This piece carries the left ends of the chart drum and of the pen carriage's rods in a level recorder. Heights are from the shelf, y runs rearward from the middle of the base, and inboard distances are from the upright's mid-plane.

- Base pad: height 51.5. Two M5 screws come up through it on the mid-plane at y 5 and 65, and stand 10.5 mm proud.
- Two rods: 4.97 mm ends, 13 mm long, at y −23 and 3, height 142. Their shoulders seat 12 mm inboard.
- Drum pin: 9.97 mm, slides at y 61.15, height 123.25. The drum's hub starts 13 mm inboard and moves 4.5 mm outward when the drum is removed; the pin's head stays 9 mm outboard. An M4 thumb screw from the rear clamps the pin.
- Cable pulley: 17 mm diameter, 5 mm wide, on a 3 × 20 mm axle running front to back, centred at y −10, height 132. The cable's 4 mm end springs must pass.

Loads: half of a 0.6 kg drum, 8 N from the cable, and 20 N from a hand on a rod. The shelter is damp. 300 a year.

The seats lie at different depths and the loads are small, so I cast the upright in A356 aluminium in sand and machine only the working faces and holes. The frame is 12 mm thick with a 5 mm web between two pockets, and has 1.5° of draft. A 22 mm wide sole gives it a stable foot. The two M5 holes have 12.5 mm of full thread for the 10.5 mm of screw.

The rod bosses reach 12 mm inboard. The drum pin's boss is faced at 7 mm on each side, which gives a 14 mm guide, leaves 6 mm to the hub and keeps clear of the pin's head.

The cable pulley sits in a 6 × 27 mm window right through the arm. That leaves 0.5 mm beside the pulley and room above and below it for the springs. The axle hole is reamed to 2.99 mm, so the dowel presses in. It is drilled from the front, crosses the window and ends blind, so the axle is held on both sides of the pulley.

The part in FreeCAD (millimetres):

```python
"""Left upright. x runs rearward from the middle of the base (the brief's y), y is the height from the shelf, and z runs inboard from the mid-plane."""

from math import cos, radians, sin, tan

import FreeCAD as App
import Part
from FreeCAD import Vector


def toward(start, length, angle):
    return (start[0] + length * cos(radians(angle)), start[1] + length * sin(radians(angle)))


BASE_W = 241.3
PAD_Z = 51.5
DRAFT, CAST_STOCK = 1.5, 2
LEFT_X, RIM, WEB, SOLE_W, SOLE_H = -156, 12, 5, 22, 6
LEFT_SEAT, PIN_SEAT = -144, -149  # machined faces, measured like LEFT_X across the recorder from its middle
UPRIGHT_FRONT, UPRIGHT_BACK, SOLE_SCREWS = -2, 72, (5, 65)  # screwed on from below
CABLE_Y = -10
ROD_Z = 142
ROD_GAP = 26
ROD_END_D = 5
RODS = [(CABLE_Y - ROD_GAP / 2, ROD_Z), (CABLE_Y + ROD_GAP / 2, ROD_Z)]
GUIDE_Z = 132
GUIDE_SLOT = (6, 27)
AXLE_D = 3
AXLE_L = 20
CHEEK_Y = -21
AXLE_SEAT_D = AXLE_D - 0.01  # an undersize reamer for dowels
SHAFT = (BASE_W / 2 - 108, 95.25)
MODULE = 0.8
SHAFT_TEETH = 84
DRUM_TEETH = 56
MESH = 30
DRUM = toward(SHAFT, MODULE * (SHAFT_TEETH + DRUM_TEETH) / 2, MESH)
CENTRE_D, CENTRE_BOSS = 10, 22  # the drum's centre pins


def outline(corners, z):
    """A wire at height z through corners (x, y, radius)."""
    points = [Vector(x, y, z) for x, y, _ in corners]
    rounds = []
    for a, b, c, (_, _, r) in zip(points[-1:] + points, points, points[1:] + points[:1], corners):
        if r:
            u, v = (a - b).normalize(), (c - b).normalize()
            half = u.getAngle(v) / 2
            middle = b + (u + v).normalize() * (r / sin(half) - r)
            rounds.append((b + u * (r / tan(half)), middle, b + v * (r / tan(half))))
        else:
            rounds.append((b, None, b))
    edges = []
    for (start, middle, end), following in zip(rounds, rounds[1:] + rounds[:1]):
        if middle is not None:
            edges.append(Part.Arc(start, middle, end).toShape())
        edges.append(Part.LineSegment(end, following[0]).toShape())
    return Part.Wire(edges)


def grown(corners, by):
    """The corners of an anticlockwise polygon whose sides have moved out."""
    points, moved = [Vector(corner[0], corner[1], 0) for corner in corners], []
    for a, b, c in zip(points[-1:] + points, points, points[1:] + points[:1]):
        m, n = ((q - p).normalize().cross(Vector(0, 0, 1)) for p, q in ((a, b), (b, c)))
        corner = b + (m + n) * (by / (1 + m.dot(n)))
        moved.append((corner.x, corner.y))
    return moved


def drafted(corners, z0, z1, draft, radius=0):
    """A prism that has its corners at z0, and narrows toward z1 by the draft angle."""
    radii = [c[2] if len(c) > 2 else radius for c in corners]
    wires = []
    for z, by in ((z0, 0), (z1, abs(z1 - z0) * tan(radians(draft)))):
        wires.append(outline([(*p, r) for p, r in zip(grown(corners, -by), radii)], z))
    return Part.makeLoft(wires, True, True)


def oblong(x0, y0, x1, y1):
    return [(x0, y0), (x1, y0), (x1, y1), (x0, y1)]


def drill(at, along, d, depth):
    """A drill with its point, for a hole that lies in the XY plane."""
    point = d / 2 / tan(radians(59))
    tip = Part.makeCone(d / 2, 0, point, at + along * depth, along)
    return Part.makeCylinder(d / 2, depth, at, along).fuse(tip)


UPRIGHT = [(UPRIGHT_FRONT, PAD_Z + 1, 0), (UPRIGHT_BACK, PAD_Z + 1, 0), (UPRIGHT_BACK, 133, 11), (0, 152, 50), (-31, 150, 7), (-31, 135, 6),
           (CHEEK_Y, 135, 2), (CHEEK_Y, 113, 3), (UPRIGHT_FRONT, 113, 4)]
PANEL = [(12, 63), (58, 63), (58, 104), (45, 112), (45, 132), (12, 140)]
AXLE_HOLE = (Vector(CHEEK_Y - 1, GUIDE_Z, 0), Vector(1, 0, 0))
SET_HOLE = (Vector(UPRIGHT_BACK + 1, DRUM[1], 0), Vector(-1, 0, 0))

# Place, diameter and the z of the machined face.
BOSSES = [(rod, 12, LEFT_SEAT - LEFT_X) for rod in RODS] + [(DRUM, CENTRE_BOSS - 2, way * (PIN_SEAT - LEFT_X)) for way in (1, -1)]


def upright_casting():
    halves = []
    for way in (1, -1):
        sole = oblong(UPRIGHT_FRONT - 3, PAD_Z - CAST_STOCK, UPRIGHT_BACK + 3, PAD_Z + SOLE_H)
        panel = drafted(PANEL, way * RIM / 2, way * WEB / 2, 25, 5)
        floor = min(panel.Faces, key=lambda face: abs(face.CenterOfMass.z))
        panel = panel.makeFillet(2, floor.Edges)
        halves.append(
            drafted(UPRIGHT, 0, way * RIM / 2, DRAFT)
            .fuse(drafted(sole, 0, way * SOLE_W / 2, DRAFT, 1.5))
            .cut(panel)
        )
    casting = halves[0].fuse(halves[1])
    for (x, y), d, z in BOSSES:
        height = abs(z) + CAST_STOCK * 0.75
        boss = Part.makeCone(
            d / 2, d / 2 - height * tan(radians(DRAFT)), height, Vector(x, y, 0), Vector(0, 0, z / abs(z))
        )
        casting = casting.fuse(boss)
    return casting


upright = upright_casting()
upright = upright.cut(Part.makeBox(400, CAST_STOCK * 2, 100, Vector(-200, PAD_Z - CAST_STOCK * 2, -50)))
for (x, y), d, z in BOSSES:
    upright = upright.cut(Part.makeCylinder((d + 1) / 2, 3, Vector(x, y, z), Vector(0, 0, z / abs(z))))

for x, y in RODS:
    upright = upright.cut(Part.makeCylinder(ROD_END_D / 2, RIM * 4, Vector(x, y, -RIM * 2)))
upright = upright.cut(Part.makeCylinder(CENTRE_D / 2, RIM * 4, Vector(DRUM[0], DRUM[1], -RIM * 2)))
slot = Part.makeBox(
    *GUIDE_SLOT, RIM * 4, Vector(CABLE_Y - GUIDE_SLOT[0] / 2, GUIDE_Z - GUIDE_SLOT[1] / 2, -RIM * 2)
)
slot = slot.makeFillet(2.2, [edge for edge in slot.Edges if edge.BoundBox.ZLength > RIM])
upright = upright.cut(slot)

upright = upright.cut(drill(*AXLE_HOLE, AXLE_SEAT_D, AXLE_L + 3))
upright = upright.cut(drill(*SET_HOLE, 4, CENTRE_BOSS / 2))
for y in SOLE_SCREWS:
    upright = upright.cut(drill(Vector(y, PAD_Z, 0), Vector(0, 1, 0), 4.2, 15))
    upright = upright.cut(Part.makeCylinder(5 / 2, 12.5, Vector(y, PAD_Z, 0), Vector(0, 1, 0)))

result = upright
Part.show(result)
```
